Between a tong's top flange and the toothed bearing ring that turns it, a seat is needed. The ring has a 300.2 mm bore, tooth roots at 398 mm diameter and sixteen M16 threads on a 348 mm circle. The flange is 520 mm across and 40 mm thick, with 27 mm wells below each thread for the screws' heads. A drive pinion stands 238 mm from the axis, and its 46 mm washer hangs 7 mm below the ring's lower face, above the flange. Six M20 screws on a 416 mm circle come up through threads in the flange, and their ends stand 13 mm above it. Inside the ring's bore, the heads of fixed M16 screws on a 252 mm circle stop 6 mm above the ring's lower face. With a casting held out level, the joint takes about 16 kNm of tilt. The seat must be flat and hold the ring central. One per machine, 20 a year.

The washer would strike the flange if the ring sat directly on it. A spacer 26 mm high leaves 19 mm there, and 6 mm over the ends of the M20 screws, which pass under the washer as the tong turns.

I cut a ring from 30 mm S355 plate, 390 mm outside so that it stays inside the tooth roots and 3 mm clear of the M20 screws, and 260 mm inside. It is welded to the flange first and milled afterwards, since welding would spoil a finished face. The weld lies in a 6 mm bevel round the lower edge of the rim, which the model does not show, and is ground flush: a fillet would run into the M20 threads. It carries the tilt at 16,000,000 / (π × 195²) = 134 N per mm of rim, or about 34 N/mm² over a 4 mm throat. Milling takes the seat down to 26 mm and leaves a raised spigot of 300.1 mm, which centres the bearing with 0.1 mm of play. It is 4 mm high, and so passes 2 mm under the fixed screws' heads.

Sixteen 17.5 mm holes match the threads. The screws' heads pass up the flange's wells and clamp against the spacer itself. The tilt adds about 4 × 16 / (16 × 0.348) = 11.5 kN to the worst screw, light for M16.

The model, in CadQuery:

```python
"""Ring spacer."""

import cadquery as cq

LEAD_IN = 1
SPIGOT_PLAY = 0.1
ROLL_RACE = 150
SPACER_D, SPACER_BORE, SPACER_T, SPACER_PLATE = 390, 260, 26, 30  # faced after welding, which leaves a spigot for the ring

ROLL_BORE_OUTER = 2 * ROLL_RACE + 0.2

r = (ROLL_BORE_OUTER - SPIGOT_PLAY) / 2

# a plate that is faced down round a spigot for the ring's bore
result = (
    cq.Workplane("XZ")
    .polyline([
        (SPACER_BORE / 2, 0),
        (SPACER_D / 2, 0),
        (SPACER_D / 2, SPACER_T),
        (r, SPACER_T),
        (r, SPACER_PLATE - LEAD_IN),
        (r - LEAD_IN, SPACER_PLATE),
        (SPACER_BORE / 2, SPACER_PLATE),
    ])
    .close()
    .revolve(360, (0, 0, 0), (0, 1, 0))
    .copyWorkplane(cq.Workplane("XY", origin=(0, 0, SPACER_PLATE)))
    # ring bolts
    .polarArray(174, 11.25, 360, 16)
    .hole(17.5)
    # ring clamps
    .polarArray(SPACER_BORE / 2 + 8, 0, 360, 8)
    .hole(6.6)
)
```
